A forged steel core clamps the wet side of a pump diaphragm. Your part keeps acids, plating baths and waste water, at 5 to 60 °C, off that steel.

Heights are from the diaphragm's face. The core is a disc of 66 mm radius with its underside at 3 mm. It is 4 mm thick at the rim and slopes up to 16 mm near the middle. On top is a hexagon, 35 mm across flats at its foot and 33 mm at its top, which ends at 30 mm. Below, a pad 22 mm across reaches the diaphragm's face and must stay bare, since it meets a metal collar. An M12 hole is tapped 20 mm deep into the middle of the pad.

The diaphragm needs support out to a radius of 69 mm and rolls round the edge. At full stroke the pump casing leaves 42 mm of height on the axis and 21 mm at the edge.

Fitters tighten the assembly to 40 Nm with a standard socket. Liquid at 8.4 bar presses on it with 0.84 × π × 69² = 12.6 kN, which the core carries. Make 10,000 a year.

The steel carries the load, so this part only has to be a tight skin. I mould plain polypropylene, which suits dilute acids, directly over the core. That leaves no joint on the wet side for liquid to enter.

The skin is mostly 3 to 4 mm thick and follows the core's slope, so it cools evenly. It is fed at the centre of the top and flows outwards, so there is no knit line to split. During moulding the core stands on a pin in its tapped hole.

On the hexagon the skin brings the size to 41 mm across flats, which a standard socket fits. The steel hexagon inside takes the 40 Nm, and the plastic only passes it on.

The disc is 138 mm across, as the diaphragm needs, and both rim edges have a 4 mm radius so that the rolling sheet meets no corner. Overall height is 33 mm, 9 mm less than the casing allows. The pad stays bare in the middle of the flat face.

The model, in build123d:

```python
"""Outer plate. A jacket that keeps the liquid off the steel core; a 41 mm socket turns the core through it."""

from build123d import *

CUT = Mode.SUBTRACT
DRAFT = 0.5
PLATE_R = 69
COLLAR_R = 12
CORE_R, CORE_T, CORE_RIM, CORE_AF, CORE_H, SKIN = 66, 13, 4, 35, 30, 3


def revolved(*points):
    """A round body about Z from its half section; a third number rounds that corner."""
    with BuildPart() as body:
        with BuildSketch(Plane.XZ) as section:
            Polygon(*[p[:2] for p in points], align=None)
            for r, z, radius in [p for p in points if len(p) == 3]:
                fillet(section.vertices().sort_by_distance((r, z, 0))[0], radius)
        revolve(axis=Axis.Z)
    return body.part


def core_forging(stock=0):
    """A tapered disc with a hexagon on top and, below, a pad that the metal collar meets."""
    with BuildPart() as core:
        add(revolved((0, -stock), (COLLAR_R - 1 - stock / 6, -stock), (COLLAR_R - 0.5, SKIN, 2), (CORE_R, SKIN),
                     (CORE_R - 0.4, SKIN + CORE_RIM, 2), (0.6 * CORE_AF + 2, SKIN + CORE_T), (0, SKIN + CORE_T)))
        with BuildSketch(Plane.XY.offset(CORE_H)) as flats:
            RegularPolygon(CORE_AF / 2 - 1, 6, major_radius=False)
            fillet(flats.vertices(), 2)
        extrude(amount=SKIN + CORE_T - CORE_H, taper=-5)
        fillet(core.faces().filter_by(Plane.XY).sort_by(Axis.Z)[-2].inner_wires()[0].edges(), 2)
    return core.part


shoulder = CORE_T + 2 * SKIN
with BuildPart() as plate:
    add(revolved((0, 0), (PLATE_R, 0, 4), (PLATE_R - 0.2, CORE_RIM + 2 * SKIN, 4), (0.6 * CORE_AF + 4, shoulder), (0, shoulder)))
    with BuildSketch(Plane.XY.offset(shoulder)):
        RegularPolygon(CORE_AF / 2 + SKIN, 6, major_radius=False)
    extrude(amount=CORE_H + SKIN - shoulder, taper=DRAFT)
    add(core_forging(), mode=CUT)

result = plate.part
```
